A board camera on an underwater vehicle needs a dry housing, proved at 2.25 MPa in fresh water. The camera is 45 mm across, stands 13 mm high over its mounting face and takes two M3 screws 19 mm from the centre. The acrylic window has a spigot, 45.9 mm across and 8 long with an O-ring, and a 52 mm flange; a ring with an M56 × 1 internal thread, 10 mm long, holds it on. From the centre of the rear mounting face, two M4 screws enter 18 mm to either side, up to 9 mm deep, and a cable gland with an M12 × 1.5 thread, 10 mm long, sits in the middle. Keep within 66 mm across. The wires need room to fold behind the board. 24 a year.

Every interface is round about one axis, so the body is turned from 6061-T6 bar and anodised. Bore and front thread are cut in one chucking, which keeps the window square to its seal.

The bore is 46 mm wide and 22 deep: 13 for the lens, 8 for the window's spigot and 1 between them. Behind the camera's ledge a 30 mm room, 28 deep, takes the folded wires. The ledge has two M3 threads.

The rear wall is 12 mm thick, so the gland's 10 mm thread fits in it and the M4 threads stay blind at 10.5 mm. They lie outside the wire room, so their deeper drill points don't break into it either: 18 − 1.65 − 15 = 1.35 mm of metal is left beside it, over a height of only 0.6 mm.

Outside, the body is 58 mm across and 62 long, with the M56 thread on its last 10 mm. The tube's thinnest wall, 4.2 mm at the thread's runout, sees about 2.25 × 58/(2 × 4.2) = 16 MPa.

The model, in CadQuery:

```python
"""Camera body."""

import cadquery as cq

PITCH = {3: 0.5, 4: 0.7, 5: 0.8, 6: 1, 8: 1.25}
PORT = 12
EDGE, LEAD = 0.5, 1  # broken edge; lead-in for seals and spigots
CAMERA = (58, 62, 30)  # body: diameter, length, wire room
EYE_WALL, EYE_STEP, EYE_SCREW_R, EYE_THREAD_L = 12, 22, 18, 10
CAMERA_SCREW_R = 19


def drilled(points, z, d, depth):
    """Drill bodies from height z; a negative depth goes down."""
    return cq.Workplane("XY", origin=(0, 0, z)).pushPoints(points).circle(d / 2).extrude(depth)


def tapped(points, z, m, depth, way=1):
    """Blind thread, drilled three pitches deeper."""
    thread = drilled(points, z, m, way * depth)
    return thread.union(drilled(points, z, m - PITCH[m], way * (depth + 3 * PITCH[m])))


def eye_sizes(kind):
    """Thread and bore of a camera or lamp."""
    return kind[0] - 2, kind[0] - 12


d, length, room = CAMERA
thread, bore = eye_sizes(CAMERA)
root = length - EYE_THREAD_L
seat = length - EYE_STEP

body = (
    cq.Workplane("XZ")
    .polyline([
        (PORT / 2, 0),
        (d / 2 - 1.5, 0),
        (d / 2, 1.5),
        (d / 2, root - 2),
        (thread / 2 - 0.8, root - 2),
        (thread / 2 - 0.8, root),
        (thread / 2, root),
        (thread / 2, length - 0.8),
        (thread / 2 - 0.8, length),
        (bore / 2 + LEAD, length),
        (bore / 2, length - LEAD),
        (bore / 2, seat),
        (room / 2 + EDGE, seat),
        (room / 2, seat - EDGE),
        (room / 2, EYE_WALL),
        (PORT / 2, EYE_WALL),
    ])
    .close()
    .revolve(360, (0, 0, 0), (0, 1, 0))
    .cut(tapped([(0, EYE_SCREW_R), (0, -EYE_SCREW_R)], 0, 4, 10.5))
    .cut(tapped([(CAMERA_SCREW_R, 0), (-CAMERA_SCREW_R, 0)], seat, 3, 5.5, way=-1))
)

result = body
```
